- Job: the visible outer wall round the rear and both sides of a portable fibre splicer, between a moulded base and a moulded deck. 1,500 a year.
- Datum: x from the middle, y forward from the rear outer face, z up from the base's rim. Millimetres.
- Base and deck are 129 wide with R5 corners; the deck starts at z 64. A front panel starts at y 119.25; leave a 0.5 gap.
- M3 case screws: each side at y 13, z 4.5 and 60; rear at x ±43.5, z 4.5 and x ±10.5, ±51.5, z 60.
- Strap lugs, each side: two M3 screws at y 65.5 and 80.5, z 59.5, pulling up with 40 N a side, 4.8 outside the wall. No spanner reaches behind.
- Left side: a rubber flap plugs a 22 x 16 window (R2) centred at y 24, z 36, and hangs in a 7 x 1.6 slot at z 47.2. The socket plate behind takes an M3 screw at y 24, z 13 and an M2 screw at y 33, z 51, whose head must lie flush.
- Outdoors, -10 to 50 °C.

The wall is a plain U with holes, so one 1.5 mm blank of 5052-H32 is laser-cut and bent twice. No mould is needed, and 5052 takes the 3.5 mm inside radius without cracking. That radius plus the sheet gives the R5 of the base and deck.

The sides end at y 118.75, which leaves the 0.5 mm gap. Case screws pass through 3.4 mm holes.

The strap holes are 4.2 mm, for M3 clinch nuts pressed in from inside, since no spanner gets there. Their edges lie 2.4 mm below the top edge. Each screw carries 20 N, so the sheet sees 20 / (2 x 2.4 x 1.5) = 2.8 MPa in tear-out. The pull's 4.8 mm overhang also bends the sheet, which is to be tested. The holes' centres lie 4.5 mm from the top edge, 0.3 mm less than the 4.8 mm usual for M3 clinch nuts, so the press tool has a hard stop that backs this edge while each nut goes in; unbacked, it would bulge toward the deck.

The M2 hole is countersunk 1.15 mm deep, within the sheet, so the head lies flush. It is done by drill after the laser. The red anodised finish protects the wall outdoors.

CAD program (OpenSCAD, mm):

```openscad
// Rear shell. The brief's datum (rear outer face, base's rim) lies at y = -72, z = 39 here.

$fn = 96;
eps = 0.01;

SIDES = [1, -1];  // right, left
CLEARANCE_2 = 2.2;
CLEARANCE_3 = 3.4;
HALF_WIDTH = 71.5;
REAR_Y = -79;
BUMPER = 7;
BODY_X = HALF_WIDTH - BUMPER;
BODY_REAR = REAR_Y + BUMPER;
BODY_FRONT = 65;
BODY_R = 5;
SHELL_T = 1.5;
SHELL_Z0 = 39;
SHELL_Z1 = 103;
SEAM_Y = 47;
SEAM_GAP = 0.5;
UPPER_SCREW_Z = 99;
LOWER_SCREW_Z = 43.5;
SIDE_SCREW_Y = -59;
SIDE_SCREWS = [for (z = [UPPER_SCREW_Z, LOWER_SCREW_Z]) [SIDE_SCREW_Y, z]];
UPPER_REAR = [for (s = SIDES, x = [10.5, 51.5]) [s * x, UPPER_SCREW_Z]];
LOWER_REAR = [for (s = SIDES) [s * 43.5, LOWER_SCREW_Z]];
PORT_Y = -48;
PORT_Z = 75;
PORT_W = 22;
PORT_H = 16;
PORT_R = 2;
PORT_SCREW_Z = 52;
FLAP_SLOT_Z = 86.2;
FLAP_SLOT_SIZE = [7, 1.6];
PORT_TOP_SCREW = [PORT_Y + 9, 90];
SINK_D = 4.5;
SINK_DEPTH = 1.15;
STRAP_Y = 1;
STRAP_Z = 98.5;
STRAP_PITCH = 15;
STRAP_SCREWS = [for (s = SIDES) [STRAP_Y + s * STRAP_PITCH / 2, STRAP_Z]];
CLINCH_HOLE = 4.2;

// A (y, z) profile extruded along x.
module along_x(start, end)
    translate([start, 0, 0])
        rotate([90, 0, 90])
            linear_extrude(end - start)
                children();

// An (x, z) profile extruded along y.
module along_y(start, end)
    translate([0, end, 0])
        rotate([90, 0, 0])
            linear_extrude(end - start)
                children();

module rounds(centres, d)
    for (c = centres)
        translate(c) circle(d = d);

module body_plan(grow = 0)
    offset(r = BODY_R + grow)
        translate([-BODY_X + BODY_R, BODY_REAR + BODY_R])
            square([2 * (BODY_X - BODY_R), BODY_FRONT - BODY_REAR - 2 * BODY_R]);

// The part of the red wall between y0 and y1.
module shell_panel(y0, y1)
    translate([0, 0, SHELL_Z0])
        linear_extrude(SHELL_Z1 - SHELL_Z0)
            intersection() {
                difference() {
                    body_plan();
                    body_plan(-SHELL_T);
                }
                translate([-70, y0]) square([140, y1 - y0]);
            }

difference() {
    shell_panel(-80, SEAM_Y - SEAM_GAP / 2);

    // screw holes in the sides and the rear
    along_x(-70, 70) rounds(SIDE_SCREWS, CLEARANCE_3);
    along_y(-80, -60) rounds(concat(UPPER_REAR, LOWER_REAR), CLEARANCE_3);

    // port, its flap slot and its screws
    along_x(-70, -60) {
        translate([PORT_Y, PORT_Z])
            offset(r = PORT_R)
                square([PORT_W - 2 * PORT_R, PORT_H - 2 * PORT_R], center = true);
        rounds([[PORT_Y, PORT_SCREW_Z]], CLEARANCE_3);
        translate([PORT_Y, FLAP_SLOT_Z]) square(FLAP_SLOT_SIZE, center = true);
        rounds([PORT_TOP_SCREW], CLEARANCE_2);
    }

    // 90 degree countersink
    translate([-BODY_X - eps, PORT_TOP_SCREW[0], PORT_TOP_SCREW[1]])
        rotate([90, 0, 90])
            cylinder(h = SINK_DEPTH + 2 * eps, d1 = SINK_D + 2 * eps, d2 = CLEARANCE_2 - 2 * eps);

    // strap holes; a stop backs the top edge while their nuts are pressed in
    along_x(-70, 70) rounds(STRAP_SCREWS, CLINCH_HOLE);
}
```
